Inside an actuator's aluminium tube, two limit-switch boards must sit at fixed places with two leads between them. Design what carries them.

Distances run forward from the housing floor behind the tube. The tube begins at 1.15 mm; 362 mm are free in all. Its channel has a groove 8.6 mm wide and 1.2 mm high, and above that an opening 7.2 mm wide. The boards are 6.8 mm wide and 1.6 mm thick, with 2 mm holes at 7.0 and 39.8 mm (rear board) and at 315.3 and 348.1 mm (front board). Their undersides must lie 2.7 mm above the groove's floor, where the levers meet the cam.

On this side, rod and nut sweep a 10 mm radius about an axis 10.4 mm above that floor and 14.1 mm to one side. The leads, 1.4 mm thick, must never reach them. The tube slides on over the finished set. A gasket and a stop foot of the housing lie in the gap behind it: from the channel's middle, 5.0 mm of the gap are free toward that axis and 4.2 mm the other way. Inside it can reach 65 °C. Yearly: 30,000.

One ABS moulding, 355 mm long, does the work of a carrier and a cable duct. Its section is a trough 6.8 mm wide and 2.7 mm high, so the boards rest on its walls at the right height. A foot of 0.7 mm along each side runs in the tube's groove and holds the strip down. The front end is chamfered, because the tube slides on there.

Four pegs pass through the boards and are heat-staked over them, with no screws near the moving nut.

Eight pairs of lips, about 30 mm apart, close the trough. Their gap is 1.2 mm, so a 1.4 mm lead presses in and stays. A window in the floor under each pair lets the mould form the lips' undersides without slides.

A toe at the rear end sits in the 1.15 mm gap behind the tube and fixes the strip there only. The rest is free to grow in the heat. From 20 to 65 °C this carries the front board about 1.4 mm forward (339 mm x 45 K x 0.00009 per K), so the rod stops that much later. Its hard stop lies 3 mm past the stroke's end, which leaves about 1.6 mm. A lever may also trip 1.1 mm late (0.8 mm of height on a cam ramp 7 mm long and 5.1 mm high), which leaves 0.5 mm for coasting past the stroke's end. An unloaded rod may coast further and touch the stop, but with the motor's current already off. The gate lies in a notch in one foot, so its stub cannot rub in the groove.

CAD program (FreeCAD, mm):

```python
"""Switch strip. x runs forward from the housing floor, z up from the groove's floor.

Stations such as NUT_AT count from the actuator's rear pin; the housing floor is at SOCKET, not at FLOOR.
The pegs are drawn as staked. The mould makes them plain, about 1.9 mm higher than the boards' tops, to fill the heads.
"""

import FreeCAD as App
import Part
from FreeCAD import Vector
from math import radians, tan

STROKE = 300
OVERRUN = 3  # from each end of the stroke to its hard stop
MOULD_DRAFT = 0.6
SHUT_OFF_DRAFT = 4
SOFT_GAP = 1.15
FLOOR = 32
SOCKET = 41.5
LEAD_IN = 0.4
FRONT_BEARING = (8, 22, 7, 12.5, 13.1)
SHIM_T = 0.5
FRONT_SEAT = FLOOR + FRONT_BEARING[2] + SHIM_T
THRUST_T = 5
LIP_T = 3
LIP_AT = FRONT_SEAT + THRUST_T
LIP_END = LIP_AT + LIP_T
THRUST_END = LIP_END + THRUST_T
CAM_FLAT = 0.5
CREST_END = 13.8
NUT_AT = THRUST_END + OVERRUN
STRIP_W = 6.8
STRIP_H = 2.7
STRIP_FLOOR = 1
STRIP_WALL = 1
STRIP_FOOT = 0.7
STRIP_PLAY = 0.2
GATE_NOTCH_L = 8
GATE_NOTCH_DEPTH = 0.4
TOE_L, TOE_W, TOE_H = SOFT_GAP - 0.1, 1.4, 2.1
CLIPS, CLIP_L, CLIP_T, CLIP_GAP, CLIP_ROOT_R = 8, 4, 1, 1.2, 0.4  # pairs of lips that keep the two links in the strip's trough, clear of nut and screw
BOARD_ENDS, BOARD_T = (-15.5, 29.5), 1.6
BOARD_PEGS = (-9.6, 23.2)
BOARD_PADS = (-13.2, 26.8)
PEG_D = 1.8
PEG_HEAD_D = 3
PEG_HEAD_H = 0.8
PIVOT_AT = -4.6
LEVER_L = 14.5
TIP_TO_CREST = 0.8  # at each end of the stroke a lever's tip stands on its ramp, so far short of the crest
TIP_REACH = PIVOT_AT + LEVER_L + TIP_TO_CREST
REAR_SWITCH_AT = NUT_AT + CREST_END - CAM_FLAT - TIP_REACH
FRONT_SWITCH_AT = NUT_AT + CREST_END + STROKE + TIP_REACH
STRIP_L = FRONT_SWITCH_AT - BOARD_ENDS[0] + 1 - SOCKET
TROUGH_ENDS = (REAR_SWITCH_AT + BOARD_PADS[1], FRONT_SWITCH_AT - BOARD_PADS[1])
CLIP_PITCH = (TROUGH_ENDS[1] - TROUGH_ENDS[0]) / (CLIPS + 1)
CLIP_STATIONS = [TROUGH_ENDS[0] + (k + 1) * CLIP_PITCH for k in range(CLIPS)]


def prism(length, width, start, end, draft):
    """A centred rectangle, drawn from height start to height end and narrowing by the draft angle."""
    x, y, height = length / 2, width / 2, abs(end - start)
    taper = height * tan(radians(draft))
    solid = Part.makeWedge(-x, 0, -y, -y + taper, -x + taper, x, height, y, y - taper, x - taper)
    solid.rotate(Vector(0, 0, 0), Vector(1, 0, 0), 90 if end > start else -90)
    solid.translate(Vector(0, 0, start))
    return solid


def rounds(places, d, start, end, draft):
    """Round bosses, d across at height start and narrowing by the draft angle toward height end."""
    length = end - start
    return [Part.makeCone(d / 2, d / 2 - length * tan(radians(draft)), length, Vector(x, y, start)) for x, y in places]


def strip_pegs():
    rear, front = REAR_SWITCH_AT - SOCKET, FRONT_SWITCH_AT - SOCKET
    return [(rear + u, 0) for u in BOARD_PEGS] + [(front - u, 0) for u in BOARD_PEGS]


def at_clips(shape, y=0):
    return [shape.translated(Vector(station - SOCKET, y, 0)) for station in CLIP_STATIONS]


def clip_windows():
    """Openings in the strip's floor, through which the mould forms the undersides of the lips. Their ends lean, as its halves shut there."""
    flanks = prism(2 * CLIP_L, STRIP_W - 2 * STRIP_WALL + 0.1, STRIP_H, 0, -MOULD_DRAFT)
    window = prism(CLIP_L, STRIP_W, STRIP_H, 0, -SHUT_OFF_DRAFT).common(flanks)
    edges = [e for e in window.Edges if abs(e.CenterOfMass.z - STRIP_H) < 1e-4 and abs(e.CenterOfMass.y) > 1]
    return at_clips(window.makeFillet(CLIP_ROOT_R, edges))


def switch_strip_moulding(peg_top):
    half, inner = STRIP_W / 2, STRIP_W / 2 - STRIP_WALL
    side = [(half + STRIP_FOOT, 0), (half + STRIP_FOOT, STRIP_FLOOR), (half, STRIP_FLOOR), (half - 0.05, STRIP_H), (inner + 0.05, STRIP_H),
            (inner, STRIP_FLOOR)]
    outline = side + [(-y, z) for y, z in reversed(side)]
    section = Part.Face(Part.makePolygon([Vector(0, y, z) for y, z in outline + outline[:1]]))
    strip = section.extrude(Vector(STRIP_L, 0, 0))
    corners = [e for e in strip.Edges if abs(e.CenterOfMass.x - STRIP_L / 2) < 1e-4 and abs(abs(e.CenterOfMass.y) - inner) < 1e-4]
    strip = strip.makeFillet(0.3, corners)
    flanks = [e for e in strip.Edges if abs(e.CenterOfMass.x - STRIP_L) < 1e-4
              and abs(e.CenterOfMass.y) > half - STRIP_PLAY and e.CenterOfMass.z > STRIP_PLAY]
    strip = strip.makeChamfer(LEAD_IN, flanks)  # the tube's groove slides on over this end
    # a toe, caught behind the tube's end, places the strip and leaves it free to grow
    toe_w = STRIP_WALL / 2 + TOE_W
    toe = Part.makeBox(TOE_L, toe_w, TOE_H, Vector(0, STRIP_WALL / 2 - half - toe_w, 0))
    strip = strip.fuse(toe).removeSplitter()
    # a notch in one foot keeps the gate's vestige off the tube
    notch = Part.makeBox(GATE_NOTCH_L, STRIP_FOOT, STRIP_FLOOR,
                         Vector(STRIP_L / 2 - GATE_NOTCH_L / 2, half + STRIP_FOOT - GATE_NOTCH_DEPTH, 0))
    strip = strip.cut(notch)
    pegs = rounds(strip_pegs(), PEG_D, STRIP_FLOOR, peg_top, MOULD_DRAFT)
    roots = at_clips(prism(CLIP_L, STRIP_W - STRIP_WALL, STRIP_H, STRIP_FLOOR, -SHUT_OFF_DRAFT))  # the window leaves the lips' rounded roots of this
    strip = strip.multiFuse(pegs + roots).removeSplitter()
    strip = strip.cut(clip_windows()).removeSplitter()
    # each link is pressed through the gap between the lips
    lip_w = (STRIP_W - 0.1 - CLIP_GAP) / 2
    lip = prism(CLIP_L, lip_w, STRIP_H, STRIP_H + CLIP_T, SHUT_OFF_DRAFT)
    lip_y = (CLIP_GAP + lip_w) / 2
    return strip.multiFuse(at_clips(lip, lip_y) + at_clips(lip, -lip_y)).removeSplitter()


strip = switch_strip_moulding(STRIP_H + BOARD_T)
heads = rounds(strip_pegs(), PEG_HEAD_D, STRIP_H + BOARD_T, STRIP_H + BOARD_T + PEG_HEAD_H, 25)  # heat-staked over the boards

result = strip.multiFuse(heads).removeSplitter()
Part.show(result)
```
